Under a drone's fuel pump, leaking petrol must be caught before it reaches the fuselage skin, and led outside. Datum: ground under the aircraft's middle; x left, y aft, z up.

- It lines the curved belly between two frames, whose faces are at y 186 and 268. The skin's inner face is lowest on the centre line, at about z 173 in front and 175 behind.
- The pump's lowest point is at z 243. It hangs on the rear frame, over x -83 to 3 and y 230 to 268.
- Drain: an elbow with an 8 mm spigot comes up through the skin at x -10, y 200.
- Two hoses pass down through skin and tray: 4 mm at x -62, y 250, in an 8 mm hole; 9 mm at x -36, y 212, in an 11 mm hole. No petrol may run out round them.
- The skin is two halves, glued edge to edge along the centre line. No tape covers that seam here: the tray is bonded to both halves and laps it. Beyond that it bears only the spill.
- One an aircraft, 24 a year.

The belly curves both ways, and the tray has to lie on it without gaps. Sintered PA12 copies the curve directly, and the pipes grow with it in one piece. It is porous, so it is sealed with epoxy. The wall is 1.2 throughout.

The sides climb the skin to z 236, 7 under the pump, so drips that run down the wall are caught as well. At each frame a dam rises to z 189.5, 13 to 15 above the floor, and keeps the spill off the frames.

Each hose passes in a standpipe, bored 8 and 11 like the holes below. The pipes end 6 above the dams, so even a brimming tray cannot empty through them. But the bores leave 2 round the 4 mm hose and 1 round the 9 mm one, and the 4 mm hose comes in under the pump: with an open mouth, drips that land on it would follow it down the pipe and out through the skin. So each hose wears a tight FKM collar that sits on its pipe's mouth, closes it and sheds the drips into the tray. The collars are punched from 3 mm sheet, 16 across with a 3.5 hole for the 4 mm hose and 20 with an 8 hole for the other. The pipes are 10.4 and 13.4 outside, so even with a hose hard against its bore the collars overhang them by 0.8 and 2.3. Each collar goes on before its hose is threaded down the pipe, and the hose is then drawn down from outside until the collar seats. The drain is a plain 8 mm hole near the front, where the floor is lowest. The tray is 0.1 short of each frame, so it slips in between them. Bonded down, it laps the skin's seam by some 100 to each side.

The model, in build123d:

```python
"""Pump drip tray."""

import math
from bisect import bisect
from collections import namedtuple
from functools import cache
from build123d import *

BOND = 0.12  # epoxy line between a skin and what it covers
LOW, MID = Align.MIN, Align.CENTER
ADD, CUT, KEEP = Mode.ADD, Mode.SUBTRACT, Mode.INTERSECT
UP = (0, 0, 1)
SIDES = (1, -1)
PITCH = {3: 0.5, 4: 0.7, 5: 0.8, 6: 1.0, 8: 1.25, 12: 0.75}
Bore = namedtuple("Bore", "at along d depth tap through", defaults=(False, True))


def block(xs, ys, zs, mode=ADD):
    """A box between limits."""
    with Locations((min(xs), min(ys), min(zs))):
        Box(abs(xs[1] - xs[0]), abs(ys[1] - ys[0]), abs(zs[1] - zs[0]), align=LOW, mode=mode)


def boss(d, at, along, length, mode=ADD):
    """A cylinder that starts at a point."""
    with Locations(Plane(at, z_dir=along)):
        Cylinder(d / 2, length, align=(MID, MID, LOW), mode=mode)


def drilled_depth(hole):
    return hole.depth + 3 * PITCH[hole.d] * (hole.tap and not hole.through)


def drill(holes):
    """Plain and tapped holes; a blind thread is drilled three pitches deeper."""
    for hole in holes:
        boss(hole.d, hole.at, hole.along, hole.depth, CUT)
        if hole.tap and not hole.through:
            boss(hole.d - PITCH[hole.d], hole.at, hole.along, drilled_depth(hole), CUT)


def evenly(first, last, count):
    return [first + (last - first) * k / (count - 1) for k in range(count)]


def wider(limits, by):
    return limits[0] - by, limits[1] + by


def smooth(points):
    """A spline whose points are evenly spaced in its parameter, so that lofts match point for point."""
    return Edge.make_spline([Vector(p) for p in points], parameters=list(range(len(points))))


def through(rows, keys, key):
    """The row at key, on curves that pass through the given rows and never overshoot them."""
    k = min(max(bisect(keys, key) - 1, 0), len(keys) - 2)

    def rate(j):
        return [(b - a) / (keys[j + 1] - keys[j]) for a, b in zip(rows[j], rows[j + 1])]

    def slope(j):
        return [2 * p * q / (p + q) if p * q > 0 else 0 for p, q in zip(rate(max(j - 1, 0)), rate(min(j, len(keys) - 2)))]

    h = keys[k + 1] - keys[k]
    t = (key - keys[k]) / h
    return [(1 + 2 * t) * (1 - t) ** 2 * a + t * (1 - t) ** 2 * h * p + t * t * (3 - 2 * t) * b + t * t * (t - 1) * h * q
            for a, b, p, q in zip(rows[k], rows[k + 1], slope(k), slope(k + 1))]


HULL = [
    (-1349, 313, 0, 0, 313, 0, 313, 0, 313, 0, 313),
    (-1332, 335, 9, 18, 330, 25, 320, 32, 303, 17, 287),
    (-1280, 376, 15, 32, 363, 48, 335, 60, 293, 38, 248),
    (-1170, 459, 22, 49, 431, 76, 368, 96, 287, 66, 231),
    (-1060, 507, 30, 66, 473, 96, 388, 114, 286, 77, 233),
    (-950, 519, 32, 70, 484, 102, 393, 120, 288, 81, 233),
    (-700, 492, 33, 72, 464, 103, 388, 121, 291, 83, 231),
    (-450, 458, 38, 76, 443, 104, 379, 121, 293, 85, 207),
    (-370, 452, 56, 90, 438, 106, 378, 121, 292, 91, 195),
    (-300, 452, 88, 112, 436, 106, 380, 121, 292, 104, 174),
    (-230, 451, 124, 138, 431, 104, 384, 120, 292, 96, 172),
    (-160, 446, 150, 160, 422, 102, 388, 120, 292, 92, 171),
    (-70, 431, 150, 160, 406, 102, 376, 120, 292, 92, 168),
    (60, 431, 150, 160, 406, 102, 376, 118, 292, 92, 166),
    (200, 433, 138, 150, 409, 100, 376, 116, 292, 92, 171),
    (300, 423, 90, 106, 408, 103, 368, 114, 294, 101, 174),
    (400, 415, 56, 85, 403, 101, 362, 108, 298, 80, 197),
    (550, 405, 46, 81, 394, 95, 358, 100, 304, 70, 221),
    (700, 403, 44, 76, 394, 88, 362, 91, 312, 62, 242),
    (780, 404, 38, 75, 411, 87, 372, 86, 320, 61, 249),
    (850, 410, 27, 83, 471, 75, 387, 82, 326, 60, 258),
    (890, 414, 24, 92, 493, 79, 403, 80, 330, 60, 264),
    (950, 416, 22, 92, 496, 82, 406, 78, 334, 62, 272),
    (1000, 414, 22, 89, 491, 81, 403, 76, 338, 62, 285),
    (1060, 410, 22, 81, 460, 69, 396, 72, 342, 61, 306),
]
NOSE_Y = HULL[0][0]
CONE_Y = 700
HULL_KEYS = [math.sqrt(row[0] - NOSE_Y) for row in HULL]
HULL_WALL = 1.9
INSIDE = HULL_WALL + BOND
DRAFT = 0.03  # slope of deck and keel at the parting


@cache
def hull_polygon(y):
    """The polygon that guides the half section at y, from deck to keel."""
    _, deck, crown, sx, sz, wx, wz, cx, cz, bilge, keel = through(HULL, HULL_KEYS, math.sqrt(max(y - NOSE_Y, 0)))
    return [(0, deck), (crown, deck - DRAFT * crown), (sx, sz), (wx, wz), (cx + (wx - cx) * 0.1, cz + (wz - cz) * 0.2), (cx, cz),
            (cx + (bilge - cx) * 0.15, cz + (keel - cz) * 0.25), (bilge, keel + DRAFT * bilge), (0, keel)]


def hull_skin(y, u):
    """x and z of the outer skin; u runs from 0 on the deck over 4 at the chine to 6 at the keel."""
    knots, k = [0, 0, 0, 0, 1, 2, 3, 4, 5, 6, 6, 6, 6], min(max(int(u), 0), 5)
    d = hull_polygon(y)[k:k + 4]
    for r in (1, 2, 3):
        for j in range(3, r - 1, -1):
            t = (u - knots[j + k]) / (knots[j + k + 4 - r] - knots[j + k])
            d[j] = (d[j - 1][0] + (d[j][0] - d[j - 1][0]) * t, d[j - 1][1] + (d[j][1] - d[j - 1][1]) * t)
    return d[3]


def hull_point(y, u, depth=0.0):
    """x and z at station y of the surface that lies depth under the skin."""
    def sunk(at):
        (x, z), (xu, zu), (xy, zy) = hull_skin(at, u), hull_skin(at, u + 1e-4), hull_skin(at + 1e-3, u)
        normal = (zu - z, ((xu - x) * (zy - z) - (zu - z) * (xy - x)) / 1e-3, x - xu)
        return [p + depth * n / math.hypot(*normal) for p, n in zip((x, at, z), normal)]

    if not depth:
        return hull_skin(y, u)
    at = y
    for _ in range(4):
        at = max(at + y - sunk(at)[1], NOSE_Y + 0.01)
    x, _, z = sunk(at)
    return (x if 0 < u < 6 else 0), z


def hull_curve(y, depth=0.0):
    return [hull_point(y, u, depth) for u in evenly(0, 6, 31)]


def station(y):
    """The sketch plane across the fuselage at y: x to port, z up."""
    return Plane.XZ.offset(-y)


def hull_section(curve):
    with BuildSketch() as section:
        with BuildLine():
            add(smooth(curve))
            add(smooth([(-x, z) for x, z in curve[::-1]]))
        make_face()
    return section.sketch


@cache
def hull_length(first, last, depth=0.0):
    """The whole hull between two stations, depth under the skin."""
    with BuildPart() as hull:
        for y in evenly(first, last, round((last - first) / 24) + 2):
            with BuildSketch(station(y)):
                add(hull_section(hull_curve(y, depth)))
        loft()
    return hull.part


LEG_YS = (-300, 300)
GEAR_BLOCK = (160, 52, 14)
DRAINS = [(-10, 60), (-10, 200)]
DRAIN_D = 8
VENT_AT, OVERFLOW_AT, OVERFLOW_HOLE = (-62, 250), (-36, 212), 11
DRIP_WALL, DRIP_TOP, DRIP_DAM = 1.2, 236, 189.5
FRAME_T = 6
GEAR_FRAME_OFF = (GEAR_BLOCK[1] + FRAME_T) / 2
FRAME_Y = {"Nose frame": -1245, "Gimbal frame": -1022, "Bay frame": -712, "Front gear frame": LEG_YS[0] - GEAR_FRAME_OFF,
           "Battery frame": LEG_YS[0] + GEAR_FRAME_OFF, "Front wing frame": -115, "Rear wing frame": 183,
           "Rear gear frame": LEG_YS[1] - GEAR_FRAME_OFF, "Firewall": LEG_YS[1] + GEAR_FRAME_OFF, "Tail frame": CONE_Y - FRAME_T / 2}


def frame_face(name, way):
    return FRAME_Y[name] + way * FRAME_T / 2


front = "Rear wing frame"
back = "Rear gear frame"
drain = DRAINS[1]
standpipes = [(VENT_AT, DRAIN_D), (OVERFLOW_AT, OVERFLOW_HOLE)]  # a tight FKM collar on each hose closes the pipe's mouth

ys = wider((frame_face(front, 1), frame_face(back, -1)), -0.1)
with BuildPart() as room:
    add(hull_length(*wider(ys, 30), INSIDE + DRIP_WALL))
    for y, way in zip(ys, SIDES):
        block((-150, 150), (y + way * DRIP_WALL, y - way * 40), (0, DRIP_DAM), CUT)
    for at, d in standpipes:
        boss(d + 2 * DRIP_WALL, (*at, 0), UP, DRIP_DAM + 6, CUT)
with BuildPart() as part:
    add(hull_length(*wider(ys, 10), INSIDE))
    block((-150, 150), ys, (0, DRIP_TOP), KEEP)
    add(room.part, mode=CUT)
    drill([Bore((*at, 0), UP, d, DRIP_TOP) for at, d in [(drain, DRAIN_D), *standpipes]])

result = part.part
```
